One plate should hold the bearings in both end blocks of a short vertical ball screw, so we need 120 a year. Datum: the screw's axis, on the block's face.

Upper block: a pair of angular-contact bearings, 28 outside, whose outer ring stands 0.4 out of its seat and must be clamped. A lock nut, 18 across flats, turns with the screw inside the plate's opening. Lower block: one bearing, 26 outside, that only has to be kept in. Both blocks are 46 x 96, with M4 threads at ±21 along the longer side.

The screw pushes with up to 2.15 kN against the upper plate. A slide passes 25 in front of the axis. Above the upper block a coupling begins at 15; below the lower one there is room for 12. The plate must not touch anything that turns.

Thrust decides the thickness. The ring presses on the plate around a circle of about 26, and the two screws hold it 21 from the axis. Half the thrust acts on each side, at a mean distance of 8.3, so the middle section sees 1,075 x 12.7 = 13,700 N mm. Beside the opening, 16 of width is left. At 6 thick its modulus is 96 mm³ and the stress 142 MPa, inside S235's 235. The screws themselves would bend the plate for good beyond 1.8 kN each, so they are tightened to a set torque.

The opening is 24. The nut measures 20.8 over its corners and turns freely, while the plate still covers 2 of the upper ring and 1 of the lower.

The outline of 40 x 58 stays 5 clear of the slide. It is laser cut; the two 4.5 holes are drilled in a jig, and the plate is blackened. Since 0.4 of ring stands out, the screws clamp the bearings and not the block.

The part in CadQuery (millimetres):

```python
"""Bearing retainer."""

import cadquery as cq

CLEAR = {3: 3.4, 4: 4.5, 5: 5.5, 6: 6.6, 8: 9, 10: 11, 12: 13.5}
RETAINER_SCREWS = (-21, 21)
RETAINER_T = 6

result = (
    cq.Workplane("XY")
    .rect(2 * 20, 2 * 29)
    .extrude(RETAINER_T)
    .edges("|Z")
    .fillet(5)
    .cut(cq.Workplane("XY").circle(24 / 2).extrude(RETAINER_T))
    .cut(
        cq.Workplane("XY")
        .pushPoints([(0, y) for y in RETAINER_SCREWS])
        .circle(CLEAR[4] / 2)
        .extrude(RETAINER_T)
    )
)
```
